A 63 g toy quadcopter needs this rotor to lift 0.32 N at 13,300 rpm on no more than 2.6 mN m, turning clockwise seen from above. It presses onto a steel spindle, 1.2 mm ±0.015 over its knurl, which stands 6 mm above a gear wheel's upper face; heights are from that face. A parent must be able to pull it off by hand, yet it must hold in flight. A guard ring surrounds it, 36.9 mm from the axis at the nearest point, with its top edge at 6.7 mm. The gear pod's rim lies below at 1.9 mm, out to 11 mm from the axis. It will strike furniture, walls and fingers, also in the cold. We expect to need 400,000 a year.

Lift for little torque asks for the largest disc that fits. At 69.6 mm across, the tips run 2.1 mm inside the ring, and just below its top edge.

PP bends when it hits something and springs back, and one injection moulding gives all three blades. Near 0 °C it turns brittle, so cold strikes are to be tested. Each blade is 0.7 mm thick, with 5 % of camber. Seen from above, the chord falls from 9 mm at the kink to about 5 mm at the tip, and the pitch from 27° to 13°, because the tip moves faster. Rounded tip corners are kinder to fingers.

A hub 8.7 mm high lifts the blades over the pod's rim. Its bore is 1.14 mm ±0.03, 0.06 mm tight on the knurl, and 0.015 to 0.105 mm at the limits of both: far more grip than the lift needs, but still to be tried by hand, at both limits. A 0.3 mm chamfer starts it on the spindle. The hub's top has a counterbore of 3.2 mm, 2.2 mm deep.

CAD program (FreeCAD, mm):

```python
"""Propeller CW. Heights count from the ground under the toy's feet; the gear wheel's upper face is at z = 28.8 (PROP_Z)."""

import math
import FreeCAD as App
import Part
from FreeCAD import Vector

POD_FLOOR = 26
BUSH_FLANGE_T = 0.4
END_PLAY = 0.4
SPINDLE_D = 1.2
PROP_GRIP = 0.06
WHEEL_Z, WHEEL_T = POD_FLOOR + BUSH_FLANGE_T + END_PLAY / 2, 2.2
PROP_R, PROP_TOP, PROP_Z = 34.8, 37.5, WHEEL_Z + WHEEL_T
PROP_HUB_D, PROP_STEM_D, PROP_NECK_Z, PROP_CUP_D, PROP_CUP_DEPTH = 4.9, 4.2, 34.4, 3.2, 2.2
BLADE_LEAD = [(1, 1.6), (PROP_R, 2.3)]
BLADE_TRAIL = [(PROP_R, -3.1), (9.7, -7.3), (5.4, -3.4), (1, -1.6)]
BLADE_TIP_R, BLADE_T = 2, 0.7
BLADE_ROWS = [(0.5, 36.6, 0.24, 0.03), (9.7, 36.2, 0.22, 0.031), (PROP_R + 1, 34.9, 0.08, 0.03)]  # radius, height at the leading edge, slope, camber
BLADE_NOSE_Y, BLADE_SPAN_Y = 1.9, (3.4, -2.5, -8.4)


def blade_height(row, y):
    _, height, slope, camber = row
    return height - slope * (BLADE_NOSE_Y - y) - camber * (BLADE_NOSE_Y - y) ** 2


def blade_sections():
    """Cambered sections, wider than the blade, which its planform trims."""
    sections = []
    for row in BLADE_ROWS:
        halves = [BLADE_T / 2 * math.hypot(1, row[2] + 2 * row[3] * (BLADE_NOSE_Y - y)) for y in BLADE_SPAN_Y]
        upper, lower = ([Vector(row[0], y, blade_height(row, y) + way * h) for y, h in zip(BLADE_SPAN_Y, halves)] for way in (1, -1))
        sections.append(Part.Wire([
            Part.Arc(*upper).toShape(),
            Part.LineSegment(upper[-1], lower[-1]).toShape(),
            Part.Arc(*lower[::-1]).toShape(),
            Part.LineSegment(lower[0], upper[0]).toShape(),
        ]))
    return sections


def blade_planform():
    """Upright prism over the blade's outline, with its corners rounded."""
    lead = [Vector(x, y, 0) for x, y in BLADE_LEAD]
    trail = [Vector(x, y, 0) for x, y in BLADE_TRAIL]
    outline = Part.makePolygon([trail[3]] + lead + trail[:2]).Edges
    outline.append(Part.Arc(*trail[1:]).toShape())
    planform = Part.Face(Part.Wire(outline)).extrude(Vector(0, 0, PROP_TOP + 1))

    # only the upright edges are longer than PROP_TOP
    tip = [e for e in planform.Edges if e.Length > PROP_TOP and e.CenterOfMass.x > PROP_R - 0.01]
    planform = planform.makeFillet(BLADE_TIP_R, tip)
    upright = [e for e in planform.Edges if e.Length > PROP_TOP]
    return planform.makeFillet(0.8, [min(upright, key=lambda e: e.CenterOfMass.y)])


hand = -1

blade = Part.makeLoft(blade_sections(), True, True).common(blade_planform())
if hand < 0:
    blade = blade.mirror(Vector(0, 0, 0), Vector(0, 1, 0))

bore, cup = (SPINDLE_D - PROP_GRIP) / 2, PROP_TOP - PROP_CUP_DEPTH
profile = [(0, PROP_Z), (PROP_STEM_D / 2 - 0.1, PROP_Z), (PROP_STEM_D / 2, PROP_NECK_Z - 0.6), (PROP_HUB_D / 2, PROP_NECK_Z), (PROP_HUB_D / 2, PROP_TOP - 0.2),
           (PROP_HUB_D / 2 - 0.15, PROP_TOP), (0, PROP_TOP), (0, PROP_Z)]
hub = Part.Face(Part.makePolygon([Vector(r, 0, z) for r, z in profile])).revolve(Vector(0, 0, 0), Vector(0, 0, 1), 360)

blades = [blade.rotated(Vector(0, 0, 0), Vector(0, 0, 1), angle) for angle in (0, 120, 240)]
prop = hub.multiFuse(blades).removeSplitter()
prop = prop.cut(Part.makeCone(PROP_CUP_D / 2 - 0.05, PROP_CUP_D / 2, PROP_CUP_DEPTH, Vector(0, 0, cup)))
prop = prop.cut(Part.makeCylinder(bore, cup - PROP_Z, Vector(0, 0, PROP_Z)))
prop = prop.cut(Part.makeCone(bore + 0.3, bore, 0.3, Vector(0, 0, PROP_Z)))

result = prop
Part.show(result)
```
